Inside an optical encoder of 17 bits a turn, this little spindle carries the glass disc. Distances start at the motor shaft's end face, and the hub must begin 2.0 mm from it.

A coupling turns it at up to 4500 rpm by a tongue 2 mm wide, 0.8 mm off centre, which enters its end by 2.0 mm and may float 0.4 mm further. The tongue is picked 0.01 to 0.02 mm wider than its slot, so that it slides without backlash. It runs in two bearings of 10 × 19 × 5, from 6.6 to 11.6 and from 12.6 to 17.6, with a spring between their outer rings; a DIN 471 circlip goes on the motor's side. The disc has a 16 mm bore and is 1 mm thick; its near face lies at 19.6. Its track is centred under a microscope before the glue sets. A disc magnet, 9.9 × 2 mm, sits in the far end, facing a circuit board at 22.4. About 90 °C; no rust or dust may reach the glass. 8,000 a year.

Rust near the disc is ruled out, and the piece is small and round, so I turn it from free-cutting 303 stainless bar and grind only the journal.

The journal is 10.002 mm. A tighter fit would stretch the thin inner rings and use up the bearings' play. A 12.4 mm step stops the far bearing, and the circlip's groove closes the near one. At the step a shallow groove lets the grinding wheel run out.

Behind the step a flange, 23 mm across and 1.5 mm thick, gives the disc a flat seat at 19.6. The pilot is 15.7 mm in the disc's 16 mm bore: the 0.15 mm all round is the room to centre the track, and then holds elastic glue. The pilot ends at 20.9, 1.5 mm from the board, with a pocket 10 mm wide and 2 mm deep that takes the magnet flush.

The drive slot is 2 mm wide to H7, so that a tongue can be picked to fit it. It is 2.5 mm deep, which leaves 0.1 mm when the coupling floats fully in.

The part in CadQuery (millimetres):

```python
"""Encoder hub.

z = 0 is its slotted end, 2.0 mm from the motor shaft's end face, and z runs toward the disc.
A name that ends in _AT is a distance behind the motor flange's mounting face; the shaft ends at 110.4 there.
"""

import cadquery as cq

REGISTER_EDGE = 0.3
STUB_D = 10
STUB_END_AT = 110.4
RELIEF = 0.2
COUPLING_WEB = 1.2
COUPLING_PLAY = 0.4
TONGUE_W = 2
TONGUE_OFF = 0.8
DRIVE_SLOT = 2.5
HUB_BEARING = (10, 19, 5)
HUB_BEARING_AT = 117
HUB_JOURNAL = HUB_BEARING[0] + 0.002  # j5, so that the thin rings keep their play
HUB_WAVE = dict(outer=18.6, inner=15.3, t=0.25, high=1)  # 1.8 high when free: 25 N between the two outer rings
HUB_CLIP = dict(groove=9.6, slot=1.1, t=1, back=1.8, lug=3.3, lug_w=3, gap=2.4, hole=1.5)  # DIN 471
HUB_STEP_D, HUB_STEP_L, HUB_FLANGE_D, HUB_FLANGE_T, HUB_PILOT_L = 12.4, 0.5, 23, 1.5, 1.3
DISC_BORE = 16
DISC_PLAY = 0.3
COUNT_MAGNET_T = 2
MAGNET_POCKET = 10
COUPLING_AT = STUB_END_AT + COUPLING_PLAY + COUPLING_WEB / 2
HUB_AT = 2 * COUPLING_AT - STUB_END_AT
HUB_WAVE_AT = HUB_BEARING_AT + HUB_BEARING[2]
HUB_STEP_AT = HUB_WAVE_AT + HUB_WAVE["high"] + HUB_BEARING[2]
DISC_AT = HUB_STEP_AT + HUB_STEP_L + HUB_FLANGE_T
HUB_END_AT = DISC_AT + HUB_PILOT_L


def drive_slot():
    """The slot across a shaft's end that takes a tongue of the coupling, down from z = 0."""
    return cq.Workplane("XY").box(2 * STUB_D, TONGUE_W, DRIVE_SLOT).translate((0, TONGUE_OFF, -DRIVE_SLOT / 2))


def tube(bore_d, outer_d, length):
    return cq.Workplane("XY").circle(outer_d / 2).circle(bore_d / 2).extrude(length)


def hub_points(stock=0):
    """The hub's outside, from its slotted end to the disc's pilot; stock lies on the journal, which is ground."""
    journal, flange, pilot, edge = HUB_JOURNAL / 2 + stock, HUB_FLANGE_D / 2, (DISC_BORE - DISC_PLAY) / 2, REGISTER_EDGE
    points = [(journal - stock - edge, HUB_AT), (journal, HUB_AT + edge + stock), (journal, HUB_STEP_AT), (HUB_STEP_D / 2, HUB_STEP_AT), (HUB_STEP_D / 2, DISC_AT - HUB_FLANGE_T),
              (flange, DISC_AT - HUB_FLANGE_T), (flange, DISC_AT), (pilot, DISC_AT), (pilot, HUB_END_AT - edge), (pilot - edge, HUB_END_AT)]
    return [(r, z - HUB_AT) for r, z in points]


HUB_L = HUB_END_AT - HUB_AT
HUB_GROOVES = [(HUB_BEARING_AT - HUB_CLIP["slot"] - HUB_AT, HUB_CLIP["groove"]), (HUB_STEP_AT - HUB_CLIP["slot"] - HUB_AT, HUB_BEARING[0] - RELIEF)]  # the circlip's, and the wheel's run-out

hub = (
    cq.Workplane("XZ")
    .polyline([(0, 0), *hub_points(), (0, HUB_L)])
    .close()
    .revolve(360, (0, 0), (0, 1))
)
for z, d in HUB_GROOVES:
    hub = hub.cut(tube(d, HUB_FLANGE_D, HUB_CLIP["slot"]).translate((0, 0, z)))
hub = hub.cut(cq.Workplane("XY", origin=(0, 0, HUB_L)).circle(MAGNET_POCKET / 2).extrude(-COUNT_MAGNET_T))
hub = hub.cut(drive_slot().rotate((0, 0, 0), (0, 1, 0), 180))

result = hub
```
